Design the face to which users bolt their tools on a six-axis robot. It must follow ISO 9409-1-40-4-M6: 50 mm outer pilot, 25 mm recess, four M6 on Ø40, 6 mm pin on the same circle.

Take z from the wrist centre; the tool face is at z 120. At z 101 the flange meets a hub, Ø30, with a Ø10 centring bore 5 mm deep and six M3 threads on Ø17. The bearing's inner ring, Ø30 to Ø41, ends flush with the hub and has to be held from in front. A fixed retainer surrounds it all: its bore is Ø48 up to z 104, then Ø52, and its front is at z 114. A 50 mm shaft seal in it runs on the flange at z 109 to 113.

Peak twist is 15 N m. Grease behind, spatter in front. 400 a year.

The standard fixes the front, so the work lies in joining it to a small hub through a narrow retainer. I turn it from C45 bar, because tools wear its threads and a seal runs on its rim.

The rear is a Ø36 neck, 4 mm long. It passes the retainer's Ø48 lip and presses on the bearing's inner ring. From z 108 the body is Ø50, ground, and serves as both seal track and tool pilot. It stands 6 mm proud of the retainer. A 9.97 mm spigot centres it in the hub.

The body's rear corner goes in through the seal. A 0.3 mm chamfer there would leave Ø49.4, which can cut the lip, so the corner has a smooth lead-in from Ø46.5 at z 105 to Ø50 at z 108. It ends 1 mm short of the seal.

The six M3 screws hide in the 25 mm recess. Their counterbores reach Ø23.2, and the heads lie below the recess's floor, so the tool's spigot has its full 6 mm. With about 3.4 kN in each class 12.9 screw and friction of 0.15, they hold 6 × 3,400 × 0.15 × 0.0085 = 26 N m, against 15.

CAD program (CadQuery, mm):

```python
"""Tool flange."""

import cadquery as cq

FLANGE = 120  # wrist centre to the tool flange
FIT = 0.03  # a pilot is this much under its bore
PITCH = {3: 0.5, 4: 0.7, 5: 0.8, 6: 1, 8: 1.25, 10: 1.5, 12: 1.75, 16: 2}
CLEAR = {3: 3.4, 4: 4.5, 5: 5.5, 6: 6.6, 8: 9, 10: 11, 12: 13.5, 16: 18}
COUNTERBORE = {3: 6.2, 4: 8, 5: 9.5, 6: 11, 8: 14, 10: 17.5, 12: 20}

TWIST_BEARING, TWIST_BEARING_Z = (30, 55, 10), 91
HUB_SCREWS, HUB_SCREW_SEAT = 17, 107
TOOL_D, TOOL_RECESS, TOOL_SCREWS, TOOL_PIN = 50, 25, 40, (20, 0)  # ISO 9409-1-40-4-M6
LEAD_D, LEAD = 46.5, 3  # the smooth cone that opens the seal's lip: small end, length


def spun(points):
    """The solid of revolution of (radius, z) points."""
    return cq.Workplane("XZ").polyline(points).close().revolve(360, (0, 0, 0), (0, 1, 0))


def drill(d, depth):
    """A blind hole down from the origin, ending in the drill's point."""
    return spun([(0, 0), (d / 2, 0), (d / 2, -depth), (0, -depth - 0.18 * d)])


def tap(d, depth):
    """Blind tapped hole: the core hole goes three pitches deeper."""
    pitch = PITCH[d]
    r, deep = (d - pitch) / 2, depth + 3 * pitch
    return spun([(0, 0.5), (d / 2, 0.5), (d / 2, -depth), (r, -depth), (r, -deep), (0, -deep - 0.36 * r)])


start = TWIST_BEARING_Z + TWIST_BEARING[2]
recess = FLANGE - 6

# ISO 9409-1-40-4-M6
flange = spun(
    [
        (0, start - 3.5),
        ((10 - FIT) / 2, start - 3.5),
        ((10 - FIT) / 2, start),
        (36 / 2, start),
        (36 / 2, start + 4),
        (LEAD_D / 2, start + 4),
        (TOOL_D / 2, start + 4 + LEAD),
        (TOOL_D / 2, FLANGE),
        (TOOL_RECESS / 2, FLANGE),
        (TOOL_RECESS / 2, recess),
        (0, recess),
    ]
)
flange = flange.faces("<Z or >Z").edges().chamfer(0.3)
flange = (
    flange.edges("%CIRCLE")
    .filter(lambda e: abs(e.radius() - 36 / 2) < 0.01 and abs(e.Center().z - start) < 0.01)
    .chamfer(0.3)
)

# cap screws to the hub, sunk in the floor of the recess
flange = (
    flange.copyWorkplane(cq.Workplane("XY", origin=(0, 0, recess)))
    .polarArray(HUB_SCREWS / 2, 30, 360, 6)
    .cboreHole(CLEAR[3], COUNTERBORE[3], recess - HUB_SCREW_SEAT)
)

tool_screw = tap(6, 10).val()
flange = flange.cut(
    cq.Workplane("XY", origin=(0, 0, FLANGE))
    .polarArray(TOOL_SCREWS / 2, 45, 360, 4)
    .eachpoint(lambda loc: tool_screw.moved(loc), True)
)
flange = flange.cut(drill(6, 9).translate((*TOOL_PIN, FLANGE)))

result = flange
```
